One gas pipe, fed from the back at its middle, supplies both valves of a two-burner stove. This is that cross pipe, measured from its centre.

- The valves sit at 207 mm to the left and right. Each has a 5.8 mm spigot that reaches 2 mm in, from above and tilted 25° toward the back.
- The rubber seals round the spigots are moulded to an 11.5 mm cylinder, and a flat plate clamps the pipe against each seal with about 80 N.
- The feed pipe, 11.5 mm outside and 9.5 mm inside, is welded on at the centre, level and pointing to the back.
- Both ends are closed by welded discs.
- It carries LPG at 2.94 kPa, 46 cm³/s in all, with no noticeable pressure loss.
- It stands in damp kitchen air.
- 100,000 a year.

The seals fix the outside at 11.5 mm, so the open question is the wall. With 1 mm the bore is 9.5 mm, and even the whole 46 cm³/s moves at only 0.65 m/s, a loss of well under 1% of the supply pressure. A 1 mm wall also welds without burning through and resists the clamps.

Mild steel S235 tube welds readily. It is sawn to 456 mm, which leaves 21 mm beyond the centre of each valve hole, and needs no bends. It is zinc plated after welding, so the joints are covered too.

Three holes are drilled in one jig, which fixes their angles to each other. Two of 6 mm at ±207 mm lean back 25° and take the valve spigots with 0.2 mm of play. One of 8 mm at the centre faces straight back, smaller than the feed pipe's bore, so the weld stays on solid wall around it.

CAD program (FreeCAD, mm):

```python
"""Manifold."""

import math

import FreeCAD as App
import Part
from FreeCAD import Vector

LEAN = 25
BURNER_X = 207
PIPE_HOLE = 6
PIPE_D = 11.5
PIPE_WALL = 1
PIPE_HALF = 228
BRANCH_HOLE = 8

MANIFOLD_HOLES = [(PIPE_HOLE, LEAN, -BURNER_X), (PIPE_HOLE, LEAN, BURNER_X), (BRANCH_HOLE, 90, 0)]

start = Vector(0, 0, -PIPE_HALF)
outer = Part.makeCylinder(PIPE_D / 2, 2 * PIPE_HALF, start)
bore = Part.makeCylinder(PIPE_D / 2 - PIPE_WALL, 2 * PIPE_HALF, start)
pipe = outer.cut(bore).rotated(Vector(0, 0, 0), Vector(0, 1, 0), 90)

# Each hole runs from the pipe's axis out through one wall
for d, angle, x in MANIFOLD_HOLES:
    a = math.radians(angle)
    drill = Part.makeCylinder(d / 2, PIPE_D, Vector(x, 0, 0), Vector(0, math.sin(a), math.cos(a)))
    pipe = pipe.cut(drill)

result = pipe
Part.show(result)
```
